The hand console of a measuring machine is a folded sheet box, 305 x 230 mm outside with 1.5 mm walls, open below, and it needs a bottom that keeps dust and fingers out and can be taken off for service. Four hexagon posts stand between the box's top and this part, 135 mm to either side of the centre and 97 mm before and behind it; their M5 studs, 7 mm long, pass through it into rubber feet. The console lies loose on a stone table and must not slide about when somebody pushes a joystick, and 30 are made a year.

A flat plate closes the box, and making it of steel puts weight at the very bottom. At 301 x 226 x 2 mm it weighs about 1.1 kg; aluminium of that size would weigh under 0.4 kg and hold the console down less.

The plate is 2 mm smaller than the box all round on the outside, which leaves a 0.5 mm gap to the inner walls. It drops in without scraping the paint, and the gap is too narrow for a finger.

Four 5.5 mm holes match the posts. A post's stud passes through and screws into the foot, so the plate is clamped between the two with 5 mm of stud left for the foot's thread. A hand leaning on the console presses straight through posts and feet and hardly bends the plate, which needs no folds or ribs. It is laser-cut from DC01 sheet with 4 mm corners and powder-coated.

The model, in build123d:

```python
"""Console floor."""

from dataclasses import dataclass, replace
from itertools import product as combinations
from build123d import *

RIGHT, BACK, UP = Vector(1, 0, 0), Vector(0, 1, 0), Vector(0, 0, 1)
CUT = Mode.SUBTRACT
SHEET = 1.5
CONSOLE_W, CONSOLE_D, CONSOLE_Z, CONSOLE_FLOOR_T = 305, 230, (18, 88.5), 2
METRIC = {3: (0.5, 3.4, 5.5, 2.5), 4: (0.7, 4.5, 7, 3), 5: (0.8, 5.5, 8.5, 4), 6: (1, 6.6, 10, 5), 8: (1.25, 9, 13, 6),
          10: (1.5, 11, 16, 8), 12: (1.75, 13.5, 18, 10), 20: (2.5, 22, 30, 17)}
SPACER_STUD = 7


def pm(a):
    return -a, a


def middle(span):
    return (span[0] + span[1]) / 2


def grid(x, y, z):
    """All points that the given values, or lists of values, make."""
    return [Vector(p) for p in combinations(*(v if isinstance(v, (tuple, list, range)) else (v,) for v in (x, y, z)))]


def frame(origin, z=UP, x=None):
    return Plane(origin=origin, x_dir=x, z_dir=z).location


def point(place, p=(0, 0, 0)):
    return (place * Pos(Vector(p))).position


def turned(place, way):
    return point(place, way) - place.position


@dataclass(frozen=True)
class Screws:
    """Screws of one joint. The points lie on the tapped piece; way leads to the heads, over a spacer of length stand and through grip."""
    m: float
    length: float
    grip: float
    way: Vector
    points: list
    button: bool = False
    stand: float = 0

    def at(self, place):
        return replace(self, way=turned(place, self.way), points=[point(place, p) for p in self.points])

    def frames(self, height=0):
        return [frame(p + self.way * height, self.way) for p in self.points]

    @property
    def depth(self):
        return (SPACER_STUD if self.stand else self.length - self.grip) + 2 * METRIC[self.m][0]


def cover_screws(stand, way, points):
    return Screws(5, 8, SHEET, way, points, button=True, stand=stand)


CONSOLE_POSTS = cover_screws(67, UP, grid(pm(135), pm(97), CONSOLE_Z[0] + CONSOLE_FLOOR_T))


def rounds(d, span, places=(Pos(),), mode=Mode.ADD):
    """Cylinders from span[0] to span[1] along the z of each place."""
    with Locations(*(p * Pos(0, 0, middle(span)) for p in places)):
        Cylinder(d / 2, abs(span[1] - span[0]), mode=mode)


def bores(d, depth, way, points):
    """Flat-ended holes into the face that looks along way."""
    rounds(d, (-depth, 0), [frame(p, way) for p in points], CUT)


def outline(points):
    return Face(Wire.make_polygon([Vector(p) for p in points]))


def rounded(face, radius, points=None):
    """The face with its corners, or those nearest to the points, rounded."""
    corners = face.vertices()
    return face.fillet_2d(radius, [corners.sort_by_distance(Vector(p))[0] for p in points] if points else corners)


def prism(face, axis, span, mode=Mode.ADD):
    """A section drawn in (y, z), (x, z) or (x, y), run along x, y or z over span."""
    plane, way = {"x": (Plane.YZ, RIGHT), "y": (Plane.XZ, BACK), "z": (Plane.XY, UP)}[axis]
    extrude(Pos(way * span[0]) * (plane * face), span[1] - span[0], dir=way, mode=mode)


def oblong(x, y, radius=0):
    face = outline([(x[0], y[0]), (x[1], y[0]), (x[1], y[1]), (x[0], y[1])])
    return rounded(face, radius) if radius else face


with BuildPart() as floor:
    prism(oblong(pm(CONSOLE_W / 2 - 2), pm(CONSOLE_D / 2 - 2), 4), "z", (CONSOLE_Z[0], CONSOLE_Z[0] + CONSOLE_FLOOR_T))
    bores(METRIC[5][1], CONSOLE_FLOOR_T, UP, CONSOLE_POSTS.points)

result = floor.part
```
